Join a small gearmotor to a worm inside a robot arm's elbow. Only 12 a year are needed.

Zero is the outer face of the elbow frame. The worm's 8 mm tail stands out 11 mm and has a 3 mm cross hole at 6 mm. Coming the other way, the motor's 4 mm shaft reaches in to 12.5 mm, with a flat 0.5 mm deep from there to 20.5 mm. The bore around you is 17 mm for the first 5 mm, then 22 mm. A wall closes it at 23.5 mm. The heads of the motor's three M2 screws, 3.8 mm across on a 17 mm circle, stand out from that wall to 21.5 mm.

The worm and coupling go in first and the motor is pushed on afterwards. A 4.5 mm key hole in the housing, at 17 mm, is then the only access. Torque is 0.92 N m, reversing. Housing and motor are centred on the worm, so no flexibility is needed.

The two shafts are already in line, so a rigid sleeve is enough, and it fits where a flexible coupling would not. It is 14 mm across, to pass the 17 mm bore, and 21 mm long, which stops 2.5 mm short of the wall and 0.5 mm short of the screw heads on it.

One end is bored 8 mm to a depth of 11.5 mm for the worm's tail. A 3 mm pin fixes it there before the worm goes in. At 0.92 N m each side of the pin takes 0.92 / 0.008 = 115 N, which is little for aluminium.

The other end has a 4 mm bore and holds 8.5 mm of the motor's shaft. An M3 set screw at 16.5 mm meets the middle of the flat and lies under the key hole, so the motor can be released without dismantling the joint. The wall there is 5 mm thick and gives the screw a full thread.

It is turned from 6061-T6. Both bores are made from the worm's end in one chucking, as a rigid sleeve needs them in line.

The part in OpenSCAD (millimetres):

```openscad
// Elbow coupling.

$fn = 96;

SLIP = 0.03;
WORM_SHAFT = 8;
WORM_TAIL = 11;
COUPLING_D = 14;
COUPLING_PIN = 6;
COUPLING_SET = 4.5;
ELBOW_COUPLING = 21;

SOCKET_L = WORM_TAIL + 0.5;
SOCKET_R = (WORM_SHAFT + SLIP) / 2;
ELBOW_BORE_R = (4 + SLIP) / 2;
CHAMFER = 0.3;
EPS = 0.01;

module short_coupling() {
    r = COUPLING_D / 2;
    rotate_extrude()
        polygon([
            [SOCKET_R, SOCKET_L],
            [SOCKET_R, CHAMFER],
            [SOCKET_R + CHAMFER, 0],
            [r - CHAMFER, 0],
            [r, CHAMFER],
            [r, ELBOW_COUPLING - CHAMFER],
            [r - CHAMFER, ELBOW_COUPLING],
            [ELBOW_BORE_R + CHAMFER, ELBOW_COUPLING],
            [ELBOW_BORE_R, ELBOW_COUPLING - CHAMFER],
            [ELBOW_BORE_R, SOCKET_L]
        ]);
}

// A cross hole, from the +x side inwards
module drill(d, z, depth) {
    translate([COUPLING_D / 2 + EPS, 0, z])
        rotate([0, -90, 0])
            cylinder(d = d, h = depth + 2 * EPS);
}

difference() {
    short_coupling();
    drill(3, COUPLING_PIN, COUPLING_D);
    drill(3, ELBOW_COUPLING - COUPLING_SET, COUPLING_D / 2);
}
```
